Please lay out the rotating winding of a saw motor: 24 coils of 18 turns, in two parallel paths that share 6.8 A. It spins at up to 26,700 rpm.

Zero is the front face of the laminated core, with rearward positive.

- Core: 50 mm long, 42 mm across, already insulated. It has 12 slots between teeth 3 mm wide, from 13.5 to 20 mm radius, and each opens outward through a 2 mm mouth.
- Slot wedges: 4 mm wide, slid in from the front under the slots' lips. The copper must stay below 19.4 mm radius there.
- Insulating sleeve on the shaft: 16 mm across. It starts at −26 mm, and its first 8 mm must stay bare.
- Commutator: 24 bars, 28 mm across, front face at 68 mm.
- Brushes: two, opposite each other. The centre line of the stator's two poles lies 45° ahead of them in the direction of rotation, which is clockwise seen from the rear.
- The finished armature passes through a stator with a 43 mm bore.

Cooling air flows along it. One per saw, so 60,000 a year.

Each slot has to hold 24 × 18 × 2 / 12 = 72 conductors. The winding is enamelled copper wire, wound straight into the core through the slot mouths and then set in resin, so that it cannot shift at speed.

The room left in a slot is about 35 mm². With 0.56 mm wire the copper takes 72 × 0.246 = 17.7 mm², half of it. The rest goes to the core's insulation, enamel, resin and the gaps between round wires. Each path carries 3.4 / 0.246 = 13.8 A/mm², which needs the cooling air.

Beyond the core the coils cross from slot to slot in heads 18 mm long. The rear head meets the commutator, and the front one leaves the sleeve's first 8 mm bare. Both stay within 20 mm radius, 1 mm below the core's surface, so the core and not the wire would touch first in the stator's bore. The 7 mm rounding brings the heads down to 26 mm across, close to the commutator's 28 mm.

Each coil ends on two neighbouring bars. The brushes stand 45° behind the poles, which is 45 × 24 / 360 = 3 bars. One bar less gives the brushes their lead against sparking, so each coil's pair of bars trails the coil's centre line by 2 bars, or 30°.

Twelve shallow grooves, 4 mm wide, run on through the heads and let the wedges slide in.

The part in build123d (millimetres):

```python
"""Armature winding."""

from math import radians, tan
from build123d import *

DRAFT = 1
STACK_L = 50
ROTOR_R = 21
SLOTS = 12
WINDING_END = 18
ROOT_R = 13.5
TOOTH_W = 3
WEDGE_W = 4
WEDGE_R = ROTOR_R - 1.6
SLEEVE_D = 16


def turned(*points):
    """Round about Z, from the (radius, z) corners of its section."""
    with BuildPart() as p:
        with BuildSketch(Plane.XZ):
            Polygon(*points, align=None)
        revolve(axis=Axis.Z)
    return p.part


def peg(d, z0, z1, draft=DRAFT):
    """d across at z0, narrowing toward z1."""
    return turned((0, z0), (d / 2, z0), (d / 2 - abs(z1 - z0) * tan(radians(draft)), z1), (0, z1))


def rotor_teeth():
    with BuildSketch() as s:
        Circle(ROOT_R)
        with PolarLocations(ROTOR_R - 5, SLOTS):
            Rectangle(9, TOOTH_W)
    return s.sketch


with BuildPart() as p:
    add(peg(2 * ROTOR_R - 2, -WINDING_END, STACK_L + WINDING_END, 0))
    fillet(p.edges().filter_by(GeomType.CIRCLE), 7)
    Hole(SLEEVE_D / 2 + 0.03)
    extrude(rotor_teeth(), STACK_L, mode=Mode.SUBTRACT)
    with PolarLocations(WEDGE_R + 1, SLOTS, 180 / SLOTS):
        Box(2, WEDGE_W, 3 * STACK_L, mode=Mode.SUBTRACT)

result = p.part
```
